- Carries a robotic mower's two charging contacts under its nose and closes the gap there.
- Coordinates: x from the middle plane, y rearward from the front idler axis, z from the floor.
- Contacts: nickel-plated strips 0.8 thick and 65 wide, at x = ±82, bonded underneath and following this part's surface. Each has a tab, 12 x 0.8, that rises at y = -14 to -14.8.
- Dock: sprung pins at z = 40 press up with 10 N each. The mower drives onto them forwards.
- Front member: underside at z = 44, with M5 threads at y = -18, x = ±30 and ±122. Openings of about 22 x 12, centred on x = ±82, y = -14, let the contacts' tabs up through it.
- Neighbouring edges: frame sides at x = ±136, belly plate at y = -9.5, nose at z = 61.5 with its skin at y = -44 to -48.
- Sun, rain, live contacts. 10,000 a year.

Two live strips need an insulator that stands sunlight, so the carrier is moulded in ASA.

The dock's pins sit at 40 mm and the strips are 0.8 mm thick, which puts the underside at 40.8 mm. The pins arrive from the front and must be pressed down without catching. The floor therefore turns up into the front wall with a 20 mm radius, nearly all of the 20.4 mm between the underside and the top edge.

The wall is 2.5 mm thick throughout. Four 12 mm bosses reach up to the front member at 44 mm, so the M5 screws clamp solid plastic and don't bend the floor. Slots of 13 x 3.4 mm let the contacts' tabs through with room for placing them.

The gaps are 0.3 mm to the frame sides and nose, and 0.5 mm to the belly plate. The section is open at the top and rear, so it leaves a simple two-part mould without slides.

The model, in FreeCAD:

```python
"""Contact carrier."""

import FreeCAD as App
import Part
from FreeCAD import Vector
from math import sin, tan

SIDES = (1, -1)  # left, right
SEAM = 0.3  # between covers
FRAME_IN = 136
BELLY_Z = 42
MEMBER_Z = (44, 60)
BELLY_SHEET = 1.2
BELLY_Y = (-9.5, 322)
CARRIER_R, CARRIER_FRONT, CARRIER_HOLES, CARRIER_HOLE_Y = 20, -46, (-122, -30, 30, 122), -18
CONTACT_X = 82
CONTACT_Y = -14
CONTACT_TAB = 12
NOSE_BOTTOM = 61

CARRIER_Z = BELLY_Z - BELLY_SHEET

half = FRAME_IN - SEAM


def carrier_section(depth, rear=BELLY_Y[0] - 0.5, top=NOSE_BOTTOM + 0.2):
    """A face across the left end of the carrier, with its lower front corner rounded."""
    front_top = Vector(-half, CARRIER_FRONT + depth - 0.1, top)
    corner = Vector(-half, CARRIER_FRONT + depth, CARRIER_Z + depth)
    rear_bottom = Vector(-half, rear, CARRIER_Z + depth)
    rear_top = Vector(-half, rear, top)

    radius = CARRIER_R - depth
    up = (front_top - corner).normalize()
    back = (rear_bottom - corner).normalize()
    half_angle = up.getAngle(back) / 2
    reach, bulge = radius / tan(half_angle), radius / sin(half_angle) - radius
    arc_start = corner + up * reach
    arc_middle = corner + (up + back).normalize() * bulge
    arc_end = corner + back * reach

    return Part.Face(Part.Wire([
        Part.LineSegment(front_top, arc_start).toShape(),
        Part.Arc(arc_start, arc_middle, arc_end).toShape(),
        Part.LineSegment(arc_end, rear_bottom).toShape(),
        Part.LineSegment(rear_bottom, rear_top).toShape(),
        Part.LineSegment(rear_top, front_top).toShape(),
    ]))


length = Vector(2 * half, 0, 0)
part = carrier_section(0).extrude(length)
part = part.cut(carrier_section(2.5, 0).extrude(length))

boss_z = CARRIER_Z + 1
bosses = [Part.makeCylinder(12 / 2, MEMBER_Z[0] - boss_z, Vector(x, CARRIER_HOLE_Y, boss_z)) for x in CARRIER_HOLES]
part = part.multiFuse(bosses).removeSplitter()

depth = MEMBER_Z[0] - CARRIER_Z
holes = [Part.makeCylinder(5.5 / 2, depth, Vector(x, CARRIER_HOLE_Y, CARRIER_Z)) for x in CARRIER_HOLES]
slot_u, slot_v = CONTACT_TAB + 1, 3.4
slots = [
    Part.makeBox(slot_u, slot_v, depth, Vector(side * CONTACT_X - slot_u / 2, CONTACT_Y - 1 - slot_v / 2, CARRIER_Z))
    for side in SIDES
]
part = part.cut(holes + slots)

result = part.removeSplitter()
Part.show(result)
```
